Under the steel cover over a plasma gantry's left rack, a gap stays open to the table. We want a flexible strip there, so that spatter can't fly straight in and scrap on the table does no harm when it is hit.

The cover's foot is a flat, upright wall, 210 mm long. Its lower edge runs 20 mm above the table's top, and its inside is flat for at least 25 mm up from that edge. Facing this wall, 8.5 mm away, is the side of the rack's bar, which stands 52 mm high on the table. The strip goes on the inside of the wall, must keep 5 mm off the bar and should end at least 8 mm above the table.

It carries no load. It meets sparks, water mist and oil. 500 a year.

Sparks, water and oil together point to chloroprene rubber, which resists all three and doesn't keep burning. The piece is a plain rectangle cut from strip, 210 × 22 × 1.5 mm, as long as the wall it hangs on.

Of the 22 mm height, 13 are glued to the inside of the cover and 9 hang free. The lower edge then runs 11 mm above the table, over loose scrap. The rack's bar rises 41 mm higher than that edge, so spatter that gets under it meets the bar's side and not the teeth.

At 1.5 mm the strip leaves 7 mm to the bar. It is thick enough to hang straight over 9 mm, yet bends aside when something catches it. The corners are rounded to 1 mm, so that they don't start to peel.

CAD program (build123d, mm):

```python
"""Long skirt, drawn lying flat: x runs up its height, y along the wall, and z = 0 is the face toward the cover.
The origin is the middle of that face, 2 mm above the lower edge of the cover's wall."""

from build123d import *

COVER_FOOT_Y = (-76, 134)
GUARD_FOOT_Y = (-5, 134)
SKIRT_T = 1.5
SKIRT_H = 22
SKIRT_CORNER = 1
UP = (0, 0, 1)


def rounded(plane, corners):
    """An outline on the plane from its corners (x, y, radius)."""
    with BuildSketch() as outline:
        Polygon(*[c[:2] for c in corners], align=None)
        for x, y, radius in corners:
            if radius:
                fillet(outline.vertices().sort_by_distance((x, y, 0))[0], radius)
    return plane * outline.sketch


LONG_SKIRT_L, GUARD_SKIRT_L = (end - start for start, end in (COVER_FOOT_Y, GUARD_FOOT_Y))


def strip_corners(across, length):
    return [(a * across / 2, b * length / 2, SKIRT_CORNER) for a, b in ((-1, -1), (1, -1), (1, 1), (-1, 1))]


corners = strip_corners(SKIRT_H, LONG_SKIRT_L)
t = SKIRT_T

with BuildPart() as rubber:
    extrude(rounded(Plane.XY, corners), amount=t, dir=UP)

result = rubber.part
```
